- Closes the rear underside of a moving head's hood, ties the hood's back to the drive, and carries the bracket of a drag chain.
- Datum: x = 0 on the head's centre line; y = 0 on the back of the drive's mounting plate; z = 0 on top of the fixed beam that the head passes over.
- Mounting plate: M4 threads at x ±30, z 25.
- Hood: side sheets' inner faces at x ±60.8; back sheet's inner face at y 111.8, with screw holes for M3 at x ±14, z 25.
- Chain bracket: top face at z 12, M4 nuts at x -46 and -12, y 65.
- Three cables (6, 3 and 3 mm) and a 4 mm air tube come up at about x -43, y 83.
- The motor's underside is at z 58.
- The head accelerates at 3 m/s². 200 a year.

The piece joins two upright neighbours and carries a level one between them, which a folded sheet does with two flanges. Steel of 2 mm carries the chain bracket and holds pressed-in nuts.

The floor lies at z 12, on the bracket's top face and clear of the beam. Its front flange stands 21 mm high against the mounting plate and takes two M4 screws.

At the rear a tab only 44 mm wide turns up against the hood's back. It holds two M3 press nuts, so the hood is screwed on from outside with nothing to hold within. Beside the tab the floor ends 5 mm short of the back. The floor is 120 mm wide, which leaves 0.8 mm to each side sheet.

The lines pass through one slot of 29 x 15 mm, large enough for a rubber grommet that keeps them off the cut edge.

CAD program (CadQuery, mm):

```python
"""Hood floor. x is the brief's; the brief's y = 0 is y 493 here, and its z = 0 is z 469."""

import cadquery as cq

CLEARANCE = {3: 3.4, 4: 4.5, 5: 5.5, 6: 6.6, 8: 9.0}
CLINCH = {3: (4.2, 6.3, 1.5), 4: (5.4, 7.9, 2)}  # self-clinching nuts: hole, body, height


def pair(half, about=0):
    return about - half, about + half


PAN_T = 2
COVER_T = 1.2
Z_PLATE_Y = 483
HANGER_SCREWS = ((-46, -12), 558)
DROP_X = -43
DROP_Y = 576
DROP_SLOT = (29, 15)
HOOD_REAR = 606
HOOD_STEP = 481
HOOD_REAR_SCREWS = (pair(14), 494)
Z_PLATE_T = 10
Z_BACK_Y = Z_PLATE_Y + Z_PLATE_T
FLOOR_SCREWS = (pair(30), 494)


rear, rim, half = HOOD_REAR - COVER_T, HOOD_STEP + 21, 60
top = HOOD_STEP + PAN_T

# bends have an inside radius of PAN_T
floor = (
    cq.Workplane("YZ")
    .polyline([
        (Z_BACK_Y, rim),
        (Z_BACK_Y, HOOD_STEP),
        (rear - 5, HOOD_STEP),
        (rear - 5, top),
        (Z_BACK_Y + PAN_T, top),
        (Z_BACK_Y + PAN_T, rim),
    ])
    .close()
    .extrude(half, both=True)
    .edges("|X and <Y and <Z")
    .fillet(2 * PAN_T)
    .edges(cq.selectors.NearestToPointSelector((0, Z_BACK_Y + PAN_T, top)))
    .fillet(PAN_T)
)
rear_flange = (
    cq.Workplane("YZ")
    .polyline([
        (rear - 20, HOOD_STEP),
        (rear, HOOD_STEP),
        (rear, rim),
        (rear - PAN_T, rim),
        (rear - PAN_T, top),
        (rear - 20, top),
    ])
    .close()
    .extrude(22, both=True)
    .edges("|X and >Y and <Z")
    .fillet(2 * PAN_T)
    .edges(cq.selectors.NearestToPointSelector((0, rear - PAN_T, top)))
    .fillet(PAN_T)
)
floor = floor.union(rear_flange)

floor_holes = (
    cq.Workplane("XZ", origin=(0, Z_BACK_Y, 0))
    .pushPoints([(x, FLOOR_SCREWS[1]) for x in FLOOR_SCREWS[0]])
    .circle(CLEARANCE[4] / 2)
    .extrude(-PAN_T)
)
rear_holes = (
    cq.Workplane("XZ", origin=(0, rear, 0))
    .pushPoints([(x, HOOD_REAR_SCREWS[1]) for x in HOOD_REAR_SCREWS[0]])
    .circle(CLINCH[3][0] / 2)
    .extrude(PAN_T)
)
hanger_holes = (
    cq.Workplane("XY", origin=(0, 0, HOOD_STEP))
    .pushPoints([(x, HANGER_SCREWS[1]) for x in HANGER_SCREWS[0]])
    .circle(CLEARANCE[4] / 2)
    .extrude(PAN_T)
)
drop_slot = (
    cq.Workplane("XY", origin=(DROP_X, DROP_Y, HOOD_STEP))
    .slot2D(*DROP_SLOT)
    .extrude(PAN_T)
)

result = floor.cut(floor_holes).cut(rear_holes).cut(hanger_holes).cut(drop_slot)
```
